- Ties the two side plates of a wheelchair backrest together near their foot.
- Datum: midway between the plates, at the tie's centre. The plates' inner faces stand at ±214 mm; they are 12 mm thick.
- Each plate offers two holes for M6 × 25 screws, at 15 mm above and below the centre.
- Above, the back cushion begins at 27 mm. Below, the seat's hinge eyes reach up to −35 mm.
- Worst load: an armrest pushed outwards with 197 N, 161 mm above the centre. Assume this tie takes all of it.
- Wiped with disinfectant; 300 a year.

The push gives 197 N × 161 mm = 32 Nm, which tries to fold the plates sideways. The tie should therefore be tall and held at two heights. Over the 30 mm between screws, 32 Nm is about 1.1 kN a screw, light work for M6.

Material is only needed round the screws, so the section is two 12 mm bosses joined by a 3 mm web, 42 mm high in all. It fits between cushion and hinge eyes, and bends at about 11 MPa. A plain bar of 42 × 12 mm would be heavier for nothing.

It is a 6063 profile, sawn to 428 mm, with both ends tapped M6, 18 mm deep. A 25 mm screw through the 12 mm plate engages 13 mm of that. The bosses leave 3 mm of wall beside the threads. The square-sawn ends set the distance between the plates, and the bar is anodised.

The part in CadQuery (millimetres):

```python
"""Back beam."""

import cadquery as cq

PITCH = {2: 0.4, 3: 0.5, 4: 0.7, 5: 0.8, 6: 1.0, 8: 1.25, 10: 1.5, 12: 1.75}
CORE = {2: 1.6, 3: 2.5, 4: 3.3, 5: 4.2, 6: 5.0, 8: 6.8}
THIN_PLATE = 6
THICK_PLATE = 12
LINK_Y = 250
CHEEK_IN = LINK_Y - THICK_PLATE / 2 - THIN_PLATE
BACK_OUT = CHEEK_IN - THICK_PLATE
BACK_IN = BACK_OUT - THICK_PLATE
TIE_BOSS, TIE_WEB, TIE_SCREWS = 12, 3, (-15, 15)  # the profile of the back beam


def tapped(size, depth):
    """A blind thread along -y from the origin, drilled three pitches deeper."""
    core, end = CORE[size] / 2, depth + 3 * PITCH[size]
    return (
        cq.Workplane("XY")
        .polyline([(0, 0), (size / 2, 0), (size / 2, -depth), (core, -depth), (core, -end), (0, -end - 0.6 * core)])
        .close()
        .revolve(360, (0, 0, 0), (0, 1, 0))
    )


def tie_section():
    """Two screw bosses on a web, as corners (x, z)."""
    b, web, z = TIE_BOSS / 2, TIE_WEB / 2, TIE_SCREWS[1]
    quarter = [(web, z - b - 2), (b, z - b + 1), (b, z + b - 1), (b - 1, z + b)]
    flank = [(x, -z) for x, z in quarter[::-1]] + quarter
    return flank + [(-x, z) for x, z in flank[::-1]]


def make_back_beam():
    beam = cq.Workplane("XZ").polyline(tie_section()).close().extrude(BACK_IN, both=True)
    for z in TIE_SCREWS:
        thread = tapped(6, 18).translate((0, BACK_IN, z))
        beam = beam.cut(thread).cut(thread.mirror("XZ"))
    return beam


result = make_back_beam()
```
